Current from a string of solar cells has to get from the face of the outermost cell to the underside of the board. This conductor does that.

Datum is the board's underside on its centre line, with y sideways and z up. The board is 1 mm thick. The cell lies from y = -5.75 to -10.75, with its face at z = 1.3. Its edge and back are the opposite pole. A slot through the board is centred at y = -11.6. It is 2.2 mm long and 1 mm wide, with its length along the cell. The cell's silver fingers end 0.75 mm from the slot's middle plane.

The joint underneath is made with an iron, after the cells are in place. Clear resin then covers the top. In use the current is 60 mA at most. 3,000 a year.

I use flat tinned copper wire, 1.5 x 0.1 mm, cut and bent once. Half its width is 0.75 mm, so it meets the ends of the fingers. It passes the slot with about 0.35 mm at each end.

The ribbon laps 4.5 mm of the 5 mm cell, then runs on level past the cell's edge before it turns down at y = -11.6. Its downward part is therefore 0.8 mm clear of that edge, which belongs to the other pole. Turning down right at the edge would risk a short.

The bend has a centre-line radius of 0.15 mm. The tail stands 0.5 mm out under the board, where the iron and the solder can reach it.

CAD program (CadQuery, mm):

```python
"""Plus ribbon."""

import cadquery as cq

BOARD_T = 1
CELL_COUNT = 4
CELL_W = 5
CELL_T = 0.2
CELL_PITCH = 5.5
RIBBON_W = 1.5
RIBBON_T = 0.1
RIBBON_R = 0.15  # centre-line radius of its bends
RIBBON_LAP = 4.5  # soldered length on a cell
RIBBON_TAIL = 0.5  # stands out under the board
SLOT_Y = 11.6
CELL_YS = [(k - (CELL_COUNT - 1) / 2) * CELL_PITCH for k in range(CELL_COUNT)]
CELL_Z = BOARD_T + RIBBON_T
CELL_TOP = CELL_Z + CELL_T
OVER_CELL = CELL_TOP + RIBBON_T / 2


def plus_ribbon():
    start = -(CELL_YS[-1] + CELL_W / 2 - RIBBON_LAP)
    bend_y = -SLOT_Y + RIBBON_R
    bend_z = OVER_CELL - RIBBON_R
    outer_y = -SLOT_Y - RIBBON_T / 2
    inner_y = -SLOT_Y + RIBBON_T / 2
    return (
        cq.Workplane("YZ")
        .moveTo(start, OVER_CELL + RIBBON_T / 2)
        .lineTo(bend_y, OVER_CELL + RIBBON_T / 2)
        .tangentArcPoint((outer_y, bend_z), relative=False)
        .lineTo(outer_y, -RIBBON_TAIL)
        .lineTo(inner_y, -RIBBON_TAIL)
        .lineTo(inner_y, bend_z)
        .tangentArcPoint((bend_y, OVER_CELL - RIBBON_T / 2), relative=False)
        .lineTo(start, OVER_CELL - RIBBON_T / 2)
        .close()
        .extrude(RIBBON_W / 2, both=True)
    )


result = plus_ribbon()
```
